This upright stands at the front left corner of a board loader's tower, between the base and a top beam 1,160 mm above it. Heights count from its foot. A cover closes the left side, with M5 screws at 60, 600 and 1,130 mm on the post's middle line. On the inner side, facing the rear, the fixed end of an energy chain needs M4 screws at 532 and 546 mm, 12.6 mm from the left face. A shelf for the lift's head plate is fixed to that inner side, from 858.5 to 898.5 mm, and brings down up to 800 N. A sheet lies on the front face, and the head plate's end is 33.5 mm behind that sheet. One is needed per machine, 200 a year, in dry halls.

Load hardly matters: even 50 mm off the post's middle, 800 N gives 40 N m, or about 16 MPa on a modulus of 2.5 cm³. The post is sized by what it must hold and by the 33.5 mm behind the sheet. Square tube of 30 mm in S235 with a 3 mm wall fits there with 3.5 mm to spare, gives the sheet and the shelf flat faces to weld to, and is simply sawn to 1,160 mm.

The screws need more thread than 3 mm offers, so all five go into rivet nuts. The 24 mm hollow leaves room for their bodies, up to 11.5 mm long. The left wall has three holes of 7.1 mm for M5 and the inner wall two of 6.1 mm for M4. Each hole goes through one wall only and is countersunk 0.8 mm, so that cover and chain end sit flat. A jig sets the heights.

The part in CadQuery (millimetres):

```python
"""Front corner post."""

import math
import cadquery as cq

RIVET_NUT, RIVET_SINK = {4: (6.1, 10.5, 5), 5: (7.1, 11.5, 6), 6: (9.1, 13, 6.5)}, 0.8  # for tube walls: hole, length and thread as set; depth of the head
TOWER_W = 508
COLUMN_W = 137
DECK_Z = 200
TOP_Z = 1390
POST, TUBE_WALL, TUBE_R = 30, 3, 4
POST_H = TOP_Z - POST - DECK_Z
POST_X = (POST / 2, COLUMN_W - POST / 2, TOWER_W - POST / 2)
COVER_SCREW_Z = (260, 800, 1330)
LINK_PITCH = 20
LINK_RUNS = (20, 7, 1)
LOOP_Z = 690
LOOP_SCREWS = (42, 56)
LOOP_R = LINK_PITCH / 2 / math.sin(math.pi / 2 / LINK_RUNS[1])
LIFT_X = 55
YOKE_W = 80
CARRIAGE_X = LIFT_X + YOKE_W / 2
CARRIAGE_T = 15


def box_tube(w, h, length):
    low = (True, True, False)
    inside = (
        cq.Workplane("XY")
        .box(w - 2 * TUBE_WALL, h - 2 * TUBE_WALL, length, centered=low)
        .edges("|Z")
        .fillet(TUBE_R - TUBE_WALL)
    )
    return cq.Workplane("XY").box(w, h, length, centered=low).edges("|Z").fillet(TUBE_R).cut(inside)


LOOP_X = CARRIAGE_X + CARRIAGE_T / 2 - 2 * LOOP_R


def post_threads(post, plane, size, heights, offset=0):
    """Seats for rivet nuts in the wall of a post that looks along the plane's normal; heights count from the floor."""
    hole = RIVET_NUT[size][0]
    return (
        post.copyWorkplane(cq.Workplane(plane).workplane(offset=POST / 2))
        .pushPoints([(z - DECK_Z, offset) for z in heights])
        .cskHole(hole, hole + 2 * RIVET_SINK, 90, depth=TUBE_WALL)
    )


post = box_tube(POST, POST, POST_H)
post = post_threads(post, "ZY", 5, COVER_SCREW_Z)
post = post_threads(post, "ZX", 4, [LOOP_Z + z for z in LOOP_SCREWS], LOOP_X - POST_X[0])

result = post
```
